In a scooter's battery, groups of four 18650 cells are joined in series, and this conductor links one group to the next at up to 54 A. It lies on the ends of eight cells, in two rows of four columns, with 19.7 mm between centres both ways. Four of them present their positive cap, 8 mm across and only 0.3 mm proud of the can's rim, which is negative; an insulating ring 0.25 mm thick, with a 10 mm bore, covers that rim. Plastic posts up to 7.2 mm across stand in the three gaps between the columns, midway between the rows. Only 0.9 mm is free between the cells' ends and the case's ribs. A thin measuring lead must be soldered on above the cell holder, whose top is 20.9 mm above the midline of the rows. The pack is sealed and has no cooling. Production takes 12,000 a year.

Nothing carries the heat away, so resistance matters most. Nickel strip welds easily but has four times the resistance of copper. I stamp the strap from 0.3 mm copper that comes nickel-plated, which laser welding joins to the cells' steel ends: the can's bottom on four cells, the cap on the other four. On those four the strap also crosses the can's rim, so the insulating rings must be in place before it, and the welds must stay on the 8 mm cap; a weld through to the rim would short the cell.

It measures 68.1 × 28.7 mm, so it reaches 4.5 mm past the outer cells' centres and leaves room for the welds. Three round windows of 8.7 mm let the posts through with 0.7 mm to spare.

The narrowest section is at the middle window: 28.7 − 8.7 = 20 mm, or 6 mm². Over the 39.4 mm between the groups' centres that gives about 0.11 milliohm, and 54 A makes only 0.33 W.

A tab 16 mm wide rises 11 mm from the upper edge, to 25 mm above the midline. The lead is soldered there, clear of the holder and away from the cells' seals.

CAD program (build123d, mm):

```python
"""Link strap."""

from build123d import *

CELL_PITCH = 19.7
STRAP_T = 0.3
STRAP_W, STRAP_WINDOW, STRAP_TAB = CELL_PITCH + 9, CELL_PITCH - 11, (16, 11)
columns = 4

with BuildPart() as strip:
    with BuildSketch():
        RectangleRounded((columns - 2) * CELL_PITCH + STRAP_W, STRAP_W, 2)
        with Locations((0, STRAP_W / 2)):
            RectangleRounded(STRAP_TAB[0], 2 * STRAP_TAB[1], 1)
        with GridLocations(CELL_PITCH, 1, columns - 1, 1):
            Circle(STRAP_WINDOW / 2, mode=Mode.SUBTRACT)
    extrude(amount=STRAP_T)

result = strip.part
```
